A torsion spring sits in the cast frame of a hand rivet gun and needs something to hang on. Its coil, 21.8 mm inside and 10 mm wide, lies in the middle of the frame and pushes upward with about 75 N, always in the same direction.

The frame is 28 mm wide outside and about 19 mm inside. Both side walls have a 5 mm hole, in line. The piece goes in from one side after the spring is in place, and must not work its way out again when the tool is dropped or shaken. Both ends are in view and near the user's fingers. The tool is kept in damp sheds.

Quantity: 50,000 a year.

The load is small: 37.5 N x 9.5 mm gives 0.36 N m, and on a 4.85 mm pin (11.2 mm³) that is 32 MPa. The holes set the diameter, not strength; 0.15 mm of play lets the pin slip in after hardening.

One end has a domed head, 5.8 mm across and 1.6 mm high, smooth to the fingers and just wide enough not to pass the hole. The other has a groove, 4 mm in diameter and 0.75 mm wide, for an E-clip to DIN 6799. It starts 28.3 mm from the head, so the clip goes on with 0.3 mm of end float, and 1.5 mm of pin remains beyond it.

Cold heading suits the shape: 23MnB4 wire, dome formed and groove rolled without cutting. It is hardened to 38 HRC, and nickel plated against the damp.

The part in CadQuery (millimetres):

```python
"""Spring pin."""

import math

import cadquery as cq

PLAY = 0.15  # comes off the pin, which is hardened and not ground
WIDTH = 28
SMALL_D, SMALL_HEAD, SMALL_GROOVE = 5, (5.8, 1.6), (4, 0.75)  # spring pin; groove for DIN 6799
PIN_TAIL, PIN_FLOAT = 1.5, 0.3  # beyond the groove, and end float under the clip


def pin_length(grip, groove):
    return grip + groove[1] + PIN_TAIL + PIN_FLOAT


r, high = SMALL_HEAD[0] / 2, SMALL_HEAD[1]
dome = (r * r + (high - 0.3) ** 2) / (2 * (high - 0.3))
half = math.asin(r / dome) / 2  # angle from the axis to the middle of the dome's arc

shank = (SMALL_D - PLAY) / 2
length = pin_length(WIDTH, SMALL_GROOVE)
tip = 0.3
groove_r, groove_wide = SMALL_GROOVE[0] / 2, SMALL_GROOVE[1]
groove_top = -WIDTH - PIN_FLOAT

pin = (
    cq.Workplane("XZ")
    .moveTo(0, -length)
    .lineTo(shank - tip, -length)
    .lineTo(shank, tip - length)
    .lineTo(shank, groove_top - groove_wide)
    .lineTo(groove_r, groove_top - groove_wide)
    .lineTo(groove_r, groove_top)
    .lineTo(shank, groove_top)
    .lineTo(shank, 0)
    .lineTo(r, 0)
    .lineTo(r, 0.3)
    .threePointArc((dome * math.sin(half), high - dome + dome * math.cos(half)), (0, high))
    .close()
    .revolve(360, (0, 0, 0), (0, 1, 0))
)

result = pin
```
